Between a brass tap and a ceramic basin we need a seal that keeps splash water out of the tap hole and metal off the glaze. One per tap, 20,000 a year.

- Above: a flat foot, 47 mm across. A decorative shell round it hangs 1 mm lower than the foot's face and must not touch the basin.
- Through the middle: an M32 threaded stem.
- Below: the deck, with a hole of up to 37 mm. The stem may stand hard against the hole's edge.

The clamp pulls with at least 820 N. Soap, cleaning agents and warm water reach the outer edge. The fitter holds the tap from above while working below, so the seal should not drop off the stem.

With the stem hard against the edge of a 37 mm hole, the hole's far edge lies 21 mm from the stem's axis. A seal as wide as the foot, 47 mm, still covers it by 2.5 mm.

Thickness follows from the shell. At 2 mm, squeezed by a fifth to 1.6 mm, the seal holds the shell's edge 0.6 mm above the glaze.

The bore is 31.5 mm, half a millimetre smaller than the stem, so the ring grips the thread and stays up while the tap is handled.

EPDM stands water and cleaning agents. A plain flat ring can be cut from sheet on a steel-rule die, with no mould to pay for.

CAD program (OpenSCAD, mm):

```openscad
// Base seal.

$fn = 96;

foot_d = 47;
shank_d = 32;
base_seal = [foot_d, shank_d - 0.5, 2];

eps = 0.01;

module ring(outside, inside, thick) {
    difference() {
        cylinder(d = outside, h = thick);
        translate([0, 0, -eps])
            cylinder(d = inside, h = thick + 2 * eps);
    }
}

ring(base_seal[0], base_seal[1], base_seal[2]);
```
